Students clamp flat samples on this top, which closes a box on a small positioning machine. 60 a year. x runs from the middle, y from the front, z from the walls' top edges; mm.

- Walls 12 thick, 346 x 378 outside. Both side walls are cut away 16 deep from y 72 to 288, where a bridge runs through.
- M6 threads in the walls: y 6 and 372 at x ±45 and ±135; x ±167 at y 15, 65, 295 and 363.
- Two 4 mm pins stand 4 high at x −167, y 40 and 330. They set the position.
- Fixtures use M6 on a 25 grid, 150 x 150, centred on x 0, y 112. Screw tips may reach z −5.
- Work and fixture weigh up to 50 N; sag below 0.05.
- A slide passes at z 24, and work 12 high must clear it.
- Dry room, adhesive drops.

Thickness is squeezed between sag and headroom. The side walls are cut away beside the fixtures, so only the front and rear walls, 354 mm apart, are counted. At 8 mm, 50 N in the middle then sags the aluminium plate about 0.045 mm, just inside the limit; at 6 mm it would be about 0.11. What is left of the side walls only helps. Eight leaves 16 mm under the slide and a full 8 mm of M6 thread.

The 49 fixture holes are tapped right through, since screws may pass below. Sixteen counterbored holes take the wall screws. The counterbores are 5 deep to keep 3 mm under each head, so M6 cap heads stand 1 mm proud, but only at the rim, outside the fixture field.

One pin enters a round hole, the other a slot along y, so an error in their 290 mm spacing can't jam the plate. Both are blind from below.

It is milled from 6061-T6: drilled and tapped from above first, then turned over and faced to thickness, and only then given the pin hole and slot. Black anodising resists wear and wipes clean. Through the seven threads at x 0, though, adhesive could drip onto the ball screw below, so M6 x 6 set screws close those not in use. They sit just below the top, clear of the samples. A through thread gives them nothing to tighten against, so they have a nylon patch, which keeps them from working down and dropping out. The ball screw's nut is greased through these same threads with a needle nozzle, so the set screw above its nipple comes out for that and goes back in afterwards. They are bought and go in after anodising, so the model below shows the bare threads.

The part in build123d (millimetres):

```python
"""Table."""

from collections import namedtuple
from build123d import *

UP = (0, 0, 1)
DOWN = (0, 0, -1)
PITCH = {2: 0.4, 2.5: 0.45, 3: 0.5, 4: 0.7, 5: 0.8, 6: 1.0}
CLEARANCE = {2: 2.4, 2.5: 2.9, 3: 3.4, 4: 4.5, 5: 5.5, 6: 6.6}
COUNTERBORE = {4: 7.6, 5: 9.5, 6: 10.6}
DOWEL_SLIP = 4.6
DOWEL_FREE = 4.02
DOWEL_DRILL = 3.8
DOWEL_FLOAT = 2
LEAD_IN = 0.3
POINT = 0.3  # height of a 118 degree drill point, in diameters
Holes = namedtuple("Holes", "kind d spots into depth through sink run", defaults=(False, 0, None))


def tapped(m, spots, depth, into=DOWN, through=False):
    return Holes("tap", m, spots, into, depth, through)


def clear(m, spots, depth, into=DOWN, sink=0):
    """Clearance holes for a screw of size m, counterbored by sink."""
    return Holes("clear", m, spots, into, depth, True, sink)


def dowel_slips(spots, into=DOWN):
    return Holes("ream", DOWEL_FREE, spots, into, DOWEL_SLIP)


def dowel_slots(spots, way, into=DOWN, run=DOWEL_FLOAT, depth=DOWEL_SLIP):
    """Milled slots, in which a pin is free along `way`."""
    return Holes("slot", DOWEL_FREE, spots, into, depth, run=tuple(Vector(way).normalized() * run))


def dowel_pair(name, spots, into=DOWN):
    """A round hole and a slot that points at it, so that two pins go in at any error of their pitch."""
    first, second = spots
    return {name: dowel_slips([first], into), name + " slot": dowel_slots([second], Vector(second) - Vector(first), into)}


def both(*values):
    return [side * v for v in values for side in (-1, 1)]


def row(count, pitch, middle=0):
    return [middle + pitch * (k - (count - 1) / 2) for k in range(count)]


def grid(xs, ys, zs):
    xs, ys, zs = (v if isinstance(v, (list, tuple)) else [v] for v in (xs, ys, zs))
    return [(x, y, z) for x in xs for y in ys for z in zs]


def drill_size(holes):
    return {"tap": round(holes.d - PITCH.get(holes.d, 0), 2), "ream": DOWEL_DRILL, "clear": CLEARANCE.get(holes.d), "plain": holes.d}[holes.kind]


def drill_depth(holes):
    """Depth of a blind hole's full drill diameter: room under the tap or the reamer."""
    return holes.depth + (2 * PITCH[holes.d] if holes.kind == "tap" else 0.6)


GRID = 25  # M6 optical-table grid
TABLE_W = 346
TABLE_D = 378
TABLE_T = 8
TABLE_GRID_Y = 112
WALL_T = 12
WALL_X = (TABLE_W - WALL_T) / 2
END_WALL_TOP = row(4, 90)
SIDE_WALL_TOP = [15, 65, 295, TABLE_D - 15]
TABLE_DOWELS = [40, 330]
TABLE_HOLES = {
    "screws": clear(6, grid(END_WALL_TOP, [WALL_T / 2, TABLE_D - WALL_T / 2], TABLE_T) + grid(both(WALL_X), SIDE_WALL_TOP, TABLE_T), TABLE_T, sink=5),
    # Set screws M6x6 with a nylon patch close the unused threads at x = 0, above the ball screw.
    "grid": tapped(6, grid(row(7, GRID), row(7, GRID, TABLE_GRID_Y), TABLE_T), TABLE_T, through=True),
    **dowel_pair("dowel", grid(-WALL_X, TABLE_DOWELS, 0), UP)}


def mouths(holes, sunk=0):
    """A place in each hole, so far under its mouth, with z pointing out."""
    into = Vector(holes.into)
    return [Location(Plane(Vector(spot) + into * sunk, x_dir=holes.run, z_dir=-into)) for spot in holes.spots]


def half_section(points):
    """A closed profile of (radius, z), to be revolved about Z."""
    with BuildSketch(Plane.XZ) as profile:
        with BuildLine():
            Polyline(*points, close=True)
        make_face()
    return profile.sketch


def slot_shape(holes):
    with BuildPart() as shape:
        for edge, depth, taper in ((0, holes.depth, 0), (LEAD_IN, LEAD_IN, 45)):
            with BuildSketch():
                SlotCenterToCenter(Vector(holes.run).length, holes.d + 2 * edge)
            extrude(amount=-depth, taper=taper)
    return shape.part


def hole_shape(holes):
    r, core = holes.d / 2, drill_size(holes) / 2
    if holes.kind == "clear":
        points = [(COUNTERBORE[holes.d] / 2, 0), (COUNTERBORE[holes.d] / 2, -holes.sink)] if holes.sink else []
        points += [(core, -holes.sink), (core, -holes.depth)]
    elif holes.kind == "ream":
        points = [(r + LEAD_IN, 0), (r, -LEAD_IN), (r, -holes.depth)]
    else:
        points = [(r, 0), (r, -holes.depth)]
    if holes.through:
        points += [(0, -holes.depth)]
    else:
        points += [(core, -holes.depth), (core, -drill_depth(holes)), (0, -drill_depth(holes) - 2 * POINT * core)]
    with BuildPart() as shape:
        revolve(half_section([(0, 0), *points]), Axis.Z)
    return shape.part


def drill(table):
    for holes in table.values():
        shape = slot_shape(holes) if holes.run else hole_shape(holes)
        with Locations(*mouths(holes)):
            add(shape, mode=Mode.SUBTRACT)


ON_EDGE = (Align.CENTER, Align.MIN)

with BuildPart() as table:
    with BuildSketch():
        Rectangle(TABLE_W, TABLE_D, align=ON_EDGE)
    extrude(amount=TABLE_T)
    drill(TABLE_HOLES)

result = table.part
```
